Two handles of a tube bender turn on top of this part, on rivets 36 mm apart, and it holds them together while the tube resists. Take its top face and the line through both rivets as datum.

Each handle has a boss 21 mm across, with a socket under it at least 14 wide and 5 deep. Each rivet has a 7.02 mm shoulder that ends 2.2 below the top face, its last 0.5 a lead-in, then a 118° cone and a 4.5 mm tail. The tail is rolled out to 7 mm against a face 4.8 below the top and ends at 5.8.

A lug on one handle bears on one long side, 11.5 from the centre line and 11 to 18 from that handle's rivet, with 680 N. Each rivet is pulled sideways with up to 510 N, as high as 12.4 above the top face. It must stand damp and oil; 50,000 a year.

The sideways pull, well above the top face, tries to lever each rivet out of its seat. In a flat bar the shoulder would sit only 2.2 mm deep. So I raise a collar 12 mm across and 4.5 high round each rivet, inside the handle's socket, which makes the seat 6.7 deep. The edge pressure is then about 135 MPa, against 160 MPa yield for A380 aluminium. Seats reamed to 7.00 hold the shoulder 0.02 tight. That alone stretches the collar round its bore with about 160 MPa, so it is at yield before any pull, and the seat must be tested.

The bar is 23 wide and 6 thick with round ends. The same pull bends it by 510 N × 15.4 mm = 7.9 N m, or about 57 MPa.

Die casting gives the collars, the 4.8 mm tail holes and the 9.5 mm recesses in a plain two-part die. The parting lies at the foot of the sides, so the lug meets one unbroken face. Both seats are reamed in one jig, which keeps the 36 mm spacing true. Powder coat covers the rest.

CAD program (FreeCAD, mm):

```python
"""Link. The origin is midway between the rivets, at the foot of the sides: the top face is at z = 5.2, the underside at z = -0.8."""

import math

import FreeCAD as App
import Part
from FreeCAD import Vector

DRAFT = 1.5
MARK_DRAFT = 20
EDGE = 0.8
LINK_L, LINK_W, LINK_T = 36, 23, 6
COLLAR_D = 12
COLLAR_H = 4.5
SEAT_D, SEAT_H, SEAT_POINT = 7, 6.7, 118  # reamed, and ends in the drill's point
LINK_HOLE, RECESS_D, RECESS_H = 4.8, 9.5, 1.2
SEAT_Z = LINK_T + COLLAR_H - SEAT_H

Z = Vector(0, 0, 1)


def pad(length, width, z1, edge=EDGE, lean=DRAFT):
    """A drafted slot, or a disc if length is 0, that narrows from z = 0 to z1, where its edge is rounded."""
    r = width / 2
    r1 = r - abs(z1) * math.tan(math.radians(lean))
    (low, r_low), (high, r_high) = sorted([(0, r), (z1, r1)])
    if length:
        x = length / 2
        end = Part.makeCone(r_low, r_high, high - low, Vector(x, 0, low), Z, 180)
        end.rotate(Vector(x, 0, 0), Z, -90)
        section = Part.makePolygon([
            Vector(-x, -r_low, low),
            Vector(-x, r_low, low),
            Vector(-x, r_high, high),
            Vector(-x, -r_high, high),
            Vector(-x, -r_low, low),
        ])
        middle = Part.Face(section).extrude(Vector(length, 0, 0))
        block = middle.multiFuse([end, end.rotated(Vector(0, 0, 0), Z, 180)]).removeSplitter()
    else:
        block = Part.makeCone(r_low, r_high, high - low, Vector(0, 0, low))
    return block.makeFillet(edge, [e for e in block.Edges if abs(e.CenterOfMass.z - z1) < 1e-3])


top = LINK_T - EDGE
centres = [-LINK_L / 2, LINK_L / 2]

link = pad(LINK_L, LINK_W, top)
collar = pad(0, COLLAR_D, COLLAR_H, 0.5)
link = link.multiFuse(
    [pad(LINK_L, LINK_W, -EDGE, 0.7)] + [collar.translated(Vector(x, 0, top)) for x in centres]
).removeSplitter()
collar_feet = [
    e for e in link.Edges
    if isinstance(e.Curve, Part.Circle)
    and abs(e.Curve.Radius - COLLAR_D / 2) < 1e-3
    and abs(e.CenterOfMass.z - top) < 1e-3
]
link = link.makeFillet(EDGE, collar_feet)

recess = pad(0, RECESS_D, RECESS_H, 0.5, MARK_DRAFT)
for x in centres:
    link = link.cut(recess.translated(Vector(x, 0, -EDGE)))

seat_z = SEAT_Z - EDGE
point_h = (SEAT_D - LINK_HOLE) / 2 / math.tan(math.radians(SEAT_POINT / 2))
profile = Part.makePolygon([
    Vector(0, 0, -EDGE - 1),
    Vector(LINK_HOLE / 2, 0, -EDGE - 1),
    Vector(LINK_HOLE / 2, 0, seat_z - point_h),
    Vector(SEAT_D / 2, 0, seat_z),
    Vector(SEAT_D / 2, 0, top + COLLAR_H + 1),
    Vector(0, 0, top + COLLAR_H + 1),
    Vector(0, 0, -EDGE - 1),
])
hole = Part.Face(profile).revolve(Vector(0, 0, 0), Z, 360)
for x in centres:
    link = link.cut(hole.translated(Vector(x, 0, 0)))

result = link
Part.show(result)
```
